- Sits between a lithium pouch battery and the plastic rail that it rests on, in a small floor robot.
- Rail: flat top, 8 mm wide and 50 mm long.
- Battery: flat underside, 30 x 56 mm, 55 g, shared by two rails and pulled down by a strap.
- The pouch must not rub or rattle on the hard rail when the robot is knocked, and the pad must stay put when the battery is lifted out.
- Up to 2 mm of height is free between rail and battery.
- Indoor use, dry.
- 100 a year.

The battery's skin is soft and the rail is hard and printed, so something compliant has to lie between them. Self-adhesive foam does that and stays on the rail when the battery comes out. The weight is no problem: 0.54 N over two pads of 400 mm² is under 1 kPa.

The pad covers the whole rail, 8 x 50 mm, so that no bare edge touches the pouch. At 1 mm thick it uses half the free height. The corners are rounded to 1 mm, since a sharp corner of a stuck strip is where peeling starts.

A laser cuts the outline straight from sheet. The foam has to be polyethylene: PVC and neoprene, which are also sold as self-adhesive foam, give off poisonous, corrosive hydrogen chloride under the laser. For a hundred strips a year, a cutting die would not pay.

CAD program (CadQuery, mm):

```python
"""Battery pad."""

import cadquery as cq

RAIL_W = 8
RAIL_L = 50
PAD_T = 1
PAD_R = 1

pad = (
    cq.Workplane("XY")
    .box(RAIL_W, RAIL_L, PAD_T, centered=(True, True, False))
    .edges("|Z")
    .fillet(PAD_R)
)

result = pad
```
